Inside a cable gland, a brass nut turns while it presses on a rubber seal. A piece between them must pass on the thrust without letting the nut drag the rubber round.

Requirements, on one common axis:

- It slides 5 mm down into a 15.2 mm bore, starting in the bore's coned mouth.
- The nut's end face bears on it from 12.9 to 14.6 mm diameter and turns up to four times during tightening.
- The rubber on the other side is 15.2 mm across and must not be cut or squeezed past the edge.
- A bush spigot, 12.1 mm across and 2.1 mm tall from the rubber's face, passes through it and must still enter the nut by 1 mm.
- With the bush removed, a 12 mm cable passes through instead.
- Thrust is up to 2,900 N.
- It works at −55 to 130 °C in damp air.
- 20,000 are needed each year.

A flat washer does this: the nut slides on its smooth metal face, while the rubber grips the other side. Stainless steel 304 does not rust in damp air. The thrust spreads over 36.7 mm² of nut face, so the bearing pressure is 79 MPa, well within the steel's strength.

The outside is 15 mm, which leaves 0.1 mm a side: free to slide, but a narrow gap for rubber. The 12.5 mm bore clears the spigot by 0.2 mm a side and passes the 12 mm cable.

At 0.8 mm thick, it leaves 1.3 mm of the spigot to enter the nut. The rim is 1.25 mm wide, about 1.6 thicknesses, so it can be pierced and blanked from strip without distorting badly. Tumbling then takes off the burrs that would cut the rubber.

The model, in build123d:

```python
"""Skid washer."""

from build123d import *

CHAMBER_D = 15.2
NOSE_D = CHAMBER_D - 0.2
WASHER_BORE, WASHER_T = 12.5, 0.8  # its edge stays outside the nut's 12.3 mm cable bore
outside = NOSE_D
bore = WASHER_BORE
length = WASHER_T
mouth = 0

with BuildPart() as part:
    with BuildSketch():
        Circle(outside / 2)
        Circle(bore / 2, mode=Mode.SUBTRACT)
    extrude(amount=length)
    if mouth:
        chamfer(part.edges().filter_by(GeomType.CIRCLE).group_by(SortBy.RADIUS)[0], mouth)

result = part.part
```
